At the top of a lift column, a spring sets the lift belt's tension: an M5 screw pulls the belt's idler upward through the spring, then two screws lock the idler's plate. Something must carry that spring on the column's back wall.

Datum: the wall's face, the idler's centreline, and the column's top end (z = 0, up positive).
- The pull screw stands upright, 13 mm off the wall, on the centreline. Its head is 8.5 mm across and 5 high, on a washer 10 across and 1 thick.
- Spring: 10 mm outside, 15 long when free, 157 N/mm. It must give about 470 N.
- The wall has two blind M4 threads that take 5.5 mm of screw, 11 mm each side of the centreline, at z = −7.
- The idler's plate rises to z = −23. A lid closes the column at z = 0.
- A moving plate passes 24 mm off the wall; a guide block passes 22 mm to one side.
- The screw is turned from above. 300 a year.

Height is the tight dimension: 23 mm between idler plate and lid. At 470 N the spring is squeezed by 3 mm, to 12 mm. With washer and head the stack is 18 mm. Over a 4.5 mm floor that makes a block 22.5 mm high, 0.5 mm under the lid. The head is then flush with the top at the right tension, so the fitter needs no gauge.

- The spring sits in an 11 mm well, with a 5.5 mm hole below for the screw.
- The block reaches 20 mm from the wall, which leaves 1.5 mm in front of the well and 4 mm to the moving plate. It is 34 mm wide.
- Two M4 screws hold it, their heads sunk 9.5 mm. They sit 16 mm above the lower edge. The load tips the block with 471 N × 13 mm, so each screw is pulled with about 190 N, besides its half of the 471 N across it.

It is sawn from 6061 flat bar, 20 mm thick. 34 mm is no stock width, so one side is milled too, with well and holes.

The model, in build123d:

```python
"""Tension block. The idler's spring sits in it. The tension screw's head is flush with its top when the spring gives 471 N.

Heights count from the underside of the column's base: the column's top end is at z = 1030. The wall's face is at x = -114, the idler's centreline at y = 27.
"""

import math
from build123d import *

WALL_X = -114
IDLER = (27, 976.5)
LONG_BELT_X = -101
IDLER_PLATE_TOP = 1005
IDLER_TRAVEL = (-4, 2)
IDLER_PULL = (LONG_BELT_X, IDLER[0])  # (x, y): the tension screw stands in the belt's plane
TENSION_BLOCK, TENSION_LOW, TENSION_FLOOR = (20, 34, 22.5), IDLER_PLATE_TOP + IDLER_TRAVEL[1], 1011.5  # reach from the wall, width and height
TENSION_SCREWS, TENSION_SINK = [(IDLER[0] + side * 11, 1023) for side in (1, -1)], 9.5
IDLER_SPRING_D = 10
CLEAR = {2: 2.4, 2.5: 2.9, 3: 3.4, 4: 4.5, 5: 5.5, 6: 6.6}
CUT = Mode.SUBTRACT


def polar(r, angle):
    return r * math.cos(math.radians(angle)), r * math.sin(math.radians(angle))


def wrapped(circles):
    """Each circle (x, y, r) with the angle at which a taut anticlockwise loop meets it, and how far the loop turns on it. r < 0: a hollow bend."""
    normals = []
    for (x, y, r), (u, v, s) in zip(circles, circles[1:] + circles[:1]):
        normals.append(math.degrees(math.atan2(v - y, u - x) - math.acos((r - s) / math.hypot(u - x, v - y))))
    turns = [(out - into) % 360 if r >= 0 else -((into - out) % 360) for (_, _, r), into, out in zip(circles, normals[-1:] + normals[:-1], normals)]
    return [(*c, into, turn) for c, into, turn in zip(circles, normals[-1:] + normals[:-1], turns)]


def outline(circles):
    """The face inside a taut loop round the circles; a radius of 0 is a sharp corner."""
    bends = [[Vector(x, y) + Vector(*polar(r, into + turn * k / 2)) for k in range(3)] for x, y, r, into, turn in wrapped(circles)]
    edges = []
    for bend, following in zip(bends, bends[1:] + bends[:1]):
        if (bend[0] - bend[2]).length > 1e-4:
            edges.append(Edge.make_three_point_arc(*bend))
        edges.append(Edge.make_line(bend[2], following[0]))
    return Face(Wire(edges))


def panel(x0, x1, y0, y1, r=0):
    return outline([(x0 + r, y0 + r, r), (x1 - r, y0 + r, r), (x1 - r, y1 - r, r), (x0 + r, y1 - r, r)])


def window(centre, size, r=0):
    return panel(centre[0] - size[0] / 2, centre[0] + size[0] / 2, centre[1] - size[1] / 2, centre[1] + size[1] / 2, r)


def polygon(points):
    return Face(Wire.make_polygon(points))


def pad(face, low, high, on=Plane.XY, mode=Mode.ADD):
    extrude(on.offset(low) * face, amount=high - low, dir=on.z_dir, mode=mode)


def turned(profile, points=((0, 0),), on=Plane.XY, mode=Mode.ADD):
    """Revolves the (r, z) profile about an upright axis at each point."""
    body = Solid.revolve(polygon([(r, 0, z) for r, z in profile]), 360, Axis.Z)
    add([on * Pos(*p) * body for p in points], mode=mode)


def boss(points, d, low, high, on=Plane.XY, mode=Mode.ADD):
    turned([(0, low), (d / 2, low), (d / 2, high), (0, high)], points, on, mode)


def drill(points, d, low, high, on=Plane.XY):
    boss(points, d, low, high, on, CUT)


reach, width, height = TENSION_BLOCK
top = TENSION_LOW + height
with BuildPart() as block:
    pad(window((WALL_X + reach / 2, IDLER[0]), (reach, width)), TENSION_LOW, top)
    drill([IDLER_PULL], CLEAR[5], TENSION_LOW, top)
    drill([IDLER_PULL], IDLER_SPRING_D + 1, TENSION_FLOOR, top)
    drill(TENSION_SCREWS, CLEAR[4], WALL_X, WALL_X + reach, Plane.YZ)
    drill(TENSION_SCREWS, 8, WALL_X + reach - TENSION_SINK, WALL_X + reach, Plane.YZ)

result = block.part
```
